- Draws damp, slurry-laden air from the bottom of a polishing chamber up to an exhaust box under the roof.
- Flow: 200 m³/h.
- Datum: the deck's top for heights, and the front face of the rear frame sill for depth. The sill is 40 mm high, stainless steel, and can carry the foot.
- Exhaust box: stainless steel, underside at 883 mm. Its opening is 194 mm wide and lies 11 to 57 mm in front of the datum face.
- A cable tray comes to within 80 mm of the datum face higher up.
- The air should be taken in close to the deck and from the front, where the chamber lies.
- Mist of pH 2 to 11; rinsed with water.
- One for each machine, 25 a year.

The duct must be flat, since the cable tray leaves 80 mm, yet wide enough to frame a 194 mm opening. A stock rectangular tube of 200 × 60 × 2 mm does both and leaves 20 mm free. Inside it measures 196 × 56 mm, so 200 m³/h moves at 0.0556 / 0.011 = 5 m/s.

Stainless steel 304 stands the mist and can be welded to box and sill. A folded sheet duct would need a long seam; the tube needs two saw cuts. The upper cut is square and meets the box. The lower one is a 45° mitre that opens the mouth forwards and down, towards the chamber. The slanted mouth is also larger than the bore, which slows the air there to about 3.6 m/s.

The tube is 873 mm long, so its foot ends 10 mm above the deck and its back still overlaps the sill by 30 mm for the weld.

The model, in build123d:

```python
"""Exhaust duct. Its foot is cut on the slant, so that the mouth looks toward +x, which is forwards, and down.
The origin is the middle of the tube, 446.5 above the deck's top and 30 in front of the sill's front face."""

from build123d import *

HEIGHT = 1900
DECK_Z = 960
ROOF = 2
EXHAUST_BOX, EXHAUST_DUCT = (220, 210, 55), (60, 200, 2)
EXHAUST_DUCT_Z = (DECK_Z + 10, HEIGHT - ROOF - EXHAUST_BOX[2])  # foot and top, measured from the floor; it draws from just above the deck
CUT = Mode.SUBTRACT


def mid(ends):
    return (ends[0] + ends[1]) / 2


def length(ends):
    return ends[1] - ends[0]


def about(middle, size):
    return (middle - size / 2, middle + size / 2)


def block(x, y, z, r=0, mode=Mode.ADD):
    """A rectangle with corner radius r, extruded along z. Each size is (from, to), or a width about 0."""
    x, y, z = (sorted(size) if isinstance(size, tuple) else about(0, size) for size in (x, y, z))
    with BuildSketch(Plane.XY.offset(z[0])) as outline:
        with Locations((mid(x), mid(y))):
            RectangleRounded(length(x), length(y), r) if r else Rectangle(length(x), length(y))
    extrude(outline.sketch, amount=length(z), mode=mode)


def prism(points, z, plane=Plane.XY, mode=Mode.ADD):
    """A polygon extruded along the plane's normal."""
    with BuildSketch(plane.offset(z[0])) as outline:
        Polygon(*points, align=None)
    extrude(outline.sketch, amount=length(z), dir=plane.z_dir, mode=mode)


def box_section(wide, high, wall, long, corner=None):
    """Rectangular hollow section along z, about its middle."""
    corner = corner or 2 * wall
    block(wide, high, long, r=corner)
    block(wide - 2 * wall, high - 2 * wall, long, r=corner - wall, mode=CUT)


(deep, wide, _), foot = EXHAUST_DUCT, -length(EXHAUST_DUCT_Z) / 2
with BuildPart() as duct:
    box_section(*EXHAUST_DUCT, length(EXHAUST_DUCT_Z))
    prism([(-deep / 2, foot), (deep / 2, foot), (deep / 2, foot + deep)], about(0, wide), Plane.XZ, CUT)

result = duct.part
```
